- Carries a laser and its optics on a moving carriage (5 m/s²). 60 a year.
- Datum: x from the left support's outer face, y back from the carriage plate's front, z from the supports' top.
- Carriage plate below: x -146 to 174, y 0 to 16; M5 at x 36, 126, y 8; 4 mm pins at x 18, 151.
- Side supports: x 0 to 12 and 162 to 174, y 16 to 230; M5 at their middles, y 118, 210.
- Beam: x 64, z 58. Its mounts stand 43 below it.
- Mirror bulkhead: M5 from below at x 34, 94, y -54; pins at x 16, 104.
- Two optics cradles: M5 from below at x 41, 87, y 64 and 164.
- Laser, 5.5 kg, 160 x 330: M5 at x 143, 273, y -47 and 297.
- Four lines up to 8 mm rise at x 185 to 253, y 345 to 367.
- A 2 mm cover encloses everything and fixes at the sides: M4 at z 9, on the left at y 40, 170, 375, on the right at y -40, 170, 375.

Cradles and mirror bulkhead must keep one line while the carriage accelerates, so they share one flat plate, which also carries the laser. Its top has to be at z 15, 43 under the beam, which sets the thickness. I use 6061, milled and anodised.

The plate is 297 x 461. It reaches x 297 to take the laser's full width, and y 398 to bring the rising lines under the cover. The part behind the supports overhangs 168 mm. A load of 20 N at its edge bends it less than 0.05 mm, even at the right corner, which also hangs 123 mm past the support. The cradles and bulkhead stand clear of this part.

The slot is 105 x 40 with 12 mm corners. Square rims could chafe the hoses and cables when the carriage accelerates, so the slot has a 1 mm chamfer all round on both faces. Screws into the supports are counterbored 5.5, so their heads stay below the laser and optics. Screws for bulkhead and cradles come from below through plain holes, and the laser's four threads go right through. Pin holes at the plate and bulkhead are reamed with their partners. Each side edge has three M4 threads for the cover.

The part in build123d (millimetres):

```python
"""Shelf. The brief's datum lies at x 64, y 0, z 266 here."""

import functools
import math
from typing import NamedTuple
from build123d import *

X = Vector(1, 0, 0)
Z = Vector(0, 0, 1)
CUT = Mode.SUBTRACT
piece = functools.cache
PITCH = {3: 0.5, 4: 0.7, 5: 0.8, 6: 1, 8: 1.25, 16: 2}
TAP_DRILL = {3: 2.5, 4: 3.3, 5: 4.2, 6: 5, 8: 6.8, 16: 14}
CLEARANCE = {3: 3.4, 4: 4.5, 5: 5.5, 6: 6.6, 8: 9}
COUNTERBORE = {3: 6.5, 4: 7.8, 5: 9.5, 6: 11, 8: 14.5}


def point(place, at):
    return (place * Pos(*at)).position


def heading(place, way):
    return point(place, way) - place.position


class Screws(NamedTuple):
    """Like screws or dowels. Their points lie on the face where the thread begins; they go in along way."""

    d: int
    length: int
    grip: float
    points: list
    way: Vector
    sunk: float = 0
    kind: str = "Cap screw"
    lock: bool = False  # pre-coated with thread lock

    def moved(self, *places):
        return self._replace(points=[point(place, p) for place in places for p in self.points], way=heading(places[0], self.way))

    def within(self, place):
        return self.moved(place.inverse())

    def back(self, distance):
        return [Vector(p) - self.way * distance for p in self.points]


def grid(xs, ys, zs):
    return [(x, y, z) for x in xs for y in ys for z in zs]


def small_dowels(points, way, sunk=0):
    """They are driven in through the near piece, once its screws are in."""
    return Screws(4, 16, 8, points, way, sunk, "Small dowel")


def both(size):
    return -size, size


SHEET = 2  # thickness of the cover
PLATE_THICK = 16
WING_X = 238
WING_Z = 149
SHELF_Z = 266
WINDOW_PLATE = (12, 214)
SHELF = ((64, 361), (-63, 398), 15)
WINDOW_PLATES = [Pos(x, PLATE_THICK, WING_Z) for x in (WING_X - WINDOW_PLATE[0] / 2, SHELF[0][0] + WINDOW_PLATE[0] / 2)]
SHELF_SCREWS = Screws(5, 20, 9.5, grid([0], (102, 194), [SHELF_Z - WING_Z]), -Z, 5.5)
SHELF_FRONT_SCREWS = SHELF_SCREWS._replace(points=grid((100, 190), [PLATE_THICK / 2], [SHELF_Z]))
SHELF_DOWELS = small_dowels(grid((82, 215), [PLATE_THICK / 2], [SHELF_Z]), -Z, 7)
SHELF_TOP = SHELF_Z + SHELF[2]
COVER_SCREWS = [Screws(4, 8, SHEET, grid([x], (front, 170, 375), [SHELF_Z + 9]), way, kind="Button screw", lock=True) for x, front, way in zip(SHELF[0], (40, -40), (X, -X))]
SHELF_SLOT = ((235, 340), (335, 375))  # for cables and hoses
SLOT_CHAMFER = 1  # on both faces, so that the rims don't chafe them
FOLD_X = 128
FOLD_Y = -119
UPPER_FOLD_Z = 324
UPPER_FOLD = Pos(FOLD_X, FOLD_Y, UPPER_FOLD_Z)
UPPER_HOUSING = ((-42, 33), (-36, 54), (-30, 56))
BULKHEAD = ((-58, 49), 20, 26)  # width, thickness, height above the beam
BULKHEAD_AT = UPPER_FOLD * Pos(0, UPPER_HOUSING[1][1], 0)
BEAM_HEIGHT = UPPER_FOLD_Z - SHELF_TOP
BULKHEAD_SCREWS = Screws(5, 25, SHELF[2], grid(both(30), [11], [-BEAM_HEIGHT]), Z)
BULKHEAD_DOWELS = small_dowels(grid((-48, 40), [11], [-BEAM_HEIGHT]), Z, 7)
EXPANDER = (28, 70)
DUST_GAP = 4
OUTPUT_AT = BULKHEAD_AT * Pos(0, BULKHEAD[1] + DUST_GAP + EXPANDER[1], 0)
CRADLES = [OUTPUT_AT * Pos(0, y, 0) for y in (35, 135)]
CRADLE_SCREWS = Screws(5, 25, SHELF[2], grid(both(23), [0], [-BEAM_HEIGHT]), Z)
LASER, LASER_AT = (160, 330, 70), Pos(272, 125, SHELF_TOP)
LASER_SCREWS = Screws(5, 16, 6, grid(both(65), both(LASER[1] / 2 + 7), [0]), -Z)


def prism(axis, outline, span, mode=Mode.ADD):
    """An outline extruded along x (points are y, z), y (x, z) or z (x, y). A third number rounds that corner."""
    low, high = sorted(span)
    plane = {"x": Plane.YZ.offset(low), "y": Plane.XZ.offset(-high), "z": Plane.XY.offset(low)}[axis]
    with BuildSketch(plane) as section:
        Polygon(*[p[:2] for p in outline], align=None)
        for u, v, radius in (p for p in outline if len(p) > 2 and p[2]):
            fillet(section.vertices().sort_by_distance((u, v, 0))[0], radius)
    extrude(section.sketch, amount=high - low, dir=plane.z_dir, mode=mode)


def rounded(axis, u, v, span, radius, mode=Mode.ADD):
    """A rectangle with round corners, extruded."""
    prism(axis, [(u[0], v[0], radius), (u[1], v[0], radius), (u[1], v[1], radius), (u[0], v[1], radius)], span, mode)


def rods(d, points, way, length, mode=Mode.ADD):
    with Locations(*[Plane(Vector(p), z_dir=way).location for p in points]):
        Cylinder(d / 2, length, align=(Align.CENTER, Align.CENTER, Align.MIN), mode=mode)


def holes(d, points, way, depth):
    rods(d, points, way, depth, CUT)


def clearance(*groups):
    """Clearance holes, counterbored where the heads are sunk."""
    for screws in groups:
        holes(CLEARANCE[screws.d], screws.points, -screws.way, screws.grip)
        if screws.sunk:
            holes(COUNTERBORE[screws.d], screws.back(screws.grip), -screws.way, screws.sunk)


def thread_depth(screws):
    return math.ceil(2 * (screws.length - screws.grip + 1.5 * PITCH[screws.d])) / 2


def tapped(*groups, through=0):
    """Tapped holes: through a wall, or blind with the drill two pitches deeper than the thread."""
    for screws in groups:
        holes(screws.d, screws.points, screws.way, through or thread_depth(screws))
        if not through:
            holes(TAP_DRILL[screws.d], screws.points, screws.way, thread_depth(screws) + 2 * PITCH[screws.d])


def reamed(dowels, side=1, through=0):
    """H7 dowel holes, in the piece beyond the joint (side 1) or before it (-1)."""
    depth = 1 + (dowels.length - dowels.grip if side > 0 else dowels.grip)
    holes(dowels.d, dowels.points, dowels.way * side, through or depth)
    if not through:
        holes(dowels.d - 0.2, dowels.points, dowels.way * side, depth + 1)


@piece
def make_shelf():
    thick = (SHELF_Z, SHELF_TOP)
    with BuildPart() as shelf:
        rounded("z", SHELF[0], SHELF[1], thick, 3)
        rounded("z", *SHELF_SLOT, thick, 12, CUT)
        chamfer([edge for face in shelf.faces().filter_by(Axis.Z) for rim in face.inner_wires() for edge in rim.edges()], SLOT_CHAMFER)  # the slot is the only opening yet
        clearance(SHELF_SCREWS.moved(*WINDOW_PLATES), SHELF_FRONT_SCREWS, BULKHEAD_SCREWS.moved(BULKHEAD_AT), CRADLE_SCREWS.moved(*CRADLES))
        tapped(LASER_SCREWS.moved(LASER_AT), through=SHELF[2])
        tapped(*COVER_SCREWS)
        for dowels in (SHELF_DOWELS, BULKHEAD_DOWELS.moved(BULKHEAD_AT)):
            reamed(dowels, -1, through=SHELF[2])
    return shelf.part


result = make_shelf()
```
